Two of a robot's wrist motors need a pulley with 27 teeth for a 3 mm pitch HTD belt, 6 mm wide. From the motor's front face, the shaft is 7 mm in diameter between 3.5 and 16.5 mm, with a flat 0.5 mm deep along it. The belt runs in the band from 9.5 to 16.5 mm. The driven pulley has a rim on the side away from this motor. On one of the joints the motor is pushed into a belt that already lies on the driven pulley, so the belt has to slip over the shaft's free end. Peak torque is 0.47 N m with constant reversing, up to 3,800 rpm. We have no gear-cutting machines. Yearly need: 3,000.

The belt must enter from the free end, so the only rim is on the motor's side: 28 mm across and 1 mm thick, against 25 mm over the teeth. The driven pulley's rim guards the other edge.

Aluminium keeps the rotor's inertia low, and hard anodising protects the teeth from the belt. The blank is turned, and a 2 mm round cutter then makes the 27 grooves, 1.3 mm deep, so no gear machine is needed. Their tips are rounded by 0.3 mm to spare the belt. At the pitch line the belt pulls 0.47 N m / 12.9 mm = 36 N.

Behind the rim is a hub, 14 mm in diameter and 5 mm long. It has two M3 set screws, one on the shaft's flat and one at 90°, and the bore is bonded as well, because reversing torque would work screws alone loose.

CAD program (build123d, mm):

```python
"""Pinion 27."""

import math
from collections import namedtuple
from functools import cache
from build123d import *

PITCH = {2.5: 0.45, 3: 0.5, 4: 0.7, 5: 0.8}
DRILL_POINT = 140
BORE_EDGE = 0.3
Reducer = namedtuple("Reducer", "size outside gap flange body long outer_circle ring inner_circle inner_count screw spigot shoulder shaft bore wall teeth_from tip boss grams")
REDUCER_25 = Reducer(25, 110, 6, 12, 88, 42, 100, 85, 74, 8, 5, 62, 4.5, 34, 26, 10, 31, 40.6, 118, (1050, 750, 330))
REDUCER_20 = Reducer(20, 90, 5, 13, 72, 36, 81, 70, 62, 8, 4, 54, 4.5, 34, 26, 10, 31, 40.6, 102, (620, 470, 290))
REDUCER_17 = Reducer(17, 80, 4, 10, 64, 26, 72, 60, 52, 12, 3, 46, 3, 30, 24, 5, 9.5, 16.5, 92, (390, 250, 120))
Motor = namedtuple("Motor", "watts square corner circle screw shield spigot frame stator air bearing core shaft pilot brake teeth_from teeth_wide hub slots grams")
MOTOR_300 = Motor(300, 60, 5, 70, 4, 10, 2, 56, 54, 30, (10, 26, 8), 13, 8, 30, 24, 12, 9.6, 18, ((-15, -39), (-15, 39), (15, -39), (15, 39)), (520, 170, 330))
MOTOR_200 = MOTOR_300._replace(watts=200, frame=42, grams=(370, 120, 330))
MOTOR_100 = Motor(100, 40, 4, 46, 3, 6, 1.5, 36, 36, 20, (8, 16, 5), 10, 7, 20, 18, 9.5, 7, 14, ((8, -29), (8, 29)), (150, 30, 120))
PINION_FROM = 3.5
BELT_PITCH = 3
PITCH_LINE = 0.38
PULLEY_RIM = 1.6
RIM_THICK = 1
GROOVE_D, GROOVE_DEEP, TIP_ROUND = 2, 1.3, 0.3  # the groove is that of a 2 mm cutter, 0.15 wider than the standard one
SET_SCREWS = (0, 90)  # each hub is bonded to its shaft, and has one set screw on the flat and one across it
Drive = namedtuple("Drive", "reducer ratio motor pinion wheel belt way facing step turn", defaults=[0, 0])
DRIVES = {
    "J1": Drive(REDUCER_25, 100, MOTOR_300, 40, 52, 85, 13, True, turn=180),
    "J2": Drive(REDUCER_25, 100, MOTOR_300, 34, 60, 167, 102.6, False, turn=90),
    "J3": Drive(REDUCER_20, 100, MOTOR_200, 34, 52, 159, -106.7, False, turn=90),
    "J4": Drive(REDUCER_17, 50, MOTOR_100, 27, 44, 61, 0, True, turn=-90),
    "J5": Drive(REDUCER_17, 50, MOTOR_100, 30, 44, 140, 180, False),
    "J6": Drive(REDUCER_17, 51, MOTOR_100, 27, 40, 167, 180, False, step=9),
}


def rod(d, z0, z1, at=(0, 0), d1=None):
    """A cylinder along z, or a cone that ends at the diameter d1."""
    plane = Plane((*at, z0))
    return Solid.make_cylinder(d / 2, z1 - z0, plane) if d1 is None else Solid.make_cone(d / 2, d1 / 2, z1 - z0, plane)


Tapped = namedtuple("Tapped", "place d deep through", defaults=[False])


def pitch_r(teeth):
    return teeth * BELT_PITCH / math.tau


def turned(points):
    """The solid that a half section (r, z) sweeps about z."""
    return Solid.revolve(Face(Wire.make_polygon([(r, 0, z) for r, z in points])), 360, Axis.Z)


def tap_drill(d):
    return round(d - PITCH[d], 2)


def drilled_deep(d, deep):
    return deep + 3 * PITCH[d]


@cache
def tapped_hole(d, deep, through=False):
    """Down from z = 0; a blind one ends in its drill's point."""
    if through:
        return rod(d, -deep, 0.4)
    r, end = tap_drill(d) / 2, drilled_deep(d, deep)
    return turned([(0, 0.4), (d / 2, 0.4), (d / 2, -deep), (r, -deep), (r, -end), (0, -end - r / math.tan(math.radians(DRILL_POINT / 2)))])


def tapped(holes):
    return [hole.place * tapped_hole(*hole[1:]) for hole in holes]


Pulley = namedtuple("Pulley", "count bore rounds teeth screw screw_z")


def tip_r(teeth):
    return round(pitch_r(teeth) - PITCH_LINE, 2)


def rim_d(teeth):
    return math.floor(4 * (tip_r(teeth) + PULLEY_RIM)) / 2


def pinion(joint):
    """The motor's pulley, in the motor's frame. Its rim and the driven pulley's lie on opposite sides of the belt."""
    drive = DRIVES[joint]
    m, start, end = drive.motor, drive.motor.teeth_from, drive.motor.teeth_from + drive.motor.teeth_wide
    rounds = ((m.hub, PINION_FROM, start - RIM_THICK), (rim_d(drive.pinion), start - RIM_THICK, start)) if drive.facing or drive.step else ((m.hub, PINION_FROM, start), (rim_d(drive.pinion), end, end + RIM_THICK))
    return Pulley(drive.pinion, m.shaft, rounds, (start, end), 4 if m.watts > 100 else 3, sum(rounds[0][1:]) / 2)


def set_screw_holes(bore, outside, d, z):
    return [Tapped(Rot(0, 0, turn) * Pos(outside / 2, 0, z) * Rot(0, 90, 0), d, (outside - bore) / 2 + 1, True) for turn in SET_SCREWS]


def pulley_holes(p):
    return set_screw_holes(p.bore, next(d for d, z0, z1 in p.rounds if z0 < p.screw_z < z1), p.screw, p.screw_z)


def groove_r(teeth):
    return tip_r(teeth) - GROOVE_DEEP + GROOVE_D / 2


@cache
def pulley(p):
    with BuildPart() as part:
        with BuildSketch(Plane.XY.offset(p.teeth[0])) as teeth:
            Circle(tip_r(p.count))
            with PolarLocations(groove_r(p.count), p.count):
                Circle(GROOVE_D / 2, mode=Mode.SUBTRACT)
            fillet(teeth.vertices().filter_by(lambda v: abs(math.hypot(v.X, v.Y) - tip_r(p.count)) < 0.01), TIP_ROUND)
        extrude(amount=p.teeth[1] - p.teeth[0])
        add([rod(*length) for length in p.rounds])
        Hole(p.bore / 2)
        chamfer(part.edges().filter_by(GeomType.CIRCLE).filter_by(lambda e: abs(e.radius - p.bore / 2) < 0.01), BORE_EDGE)
        add(tapped(pulley_holes(p)), mode=Mode.SUBTRACT)
    return part.part


result = pulley(pinion('J4'))
```
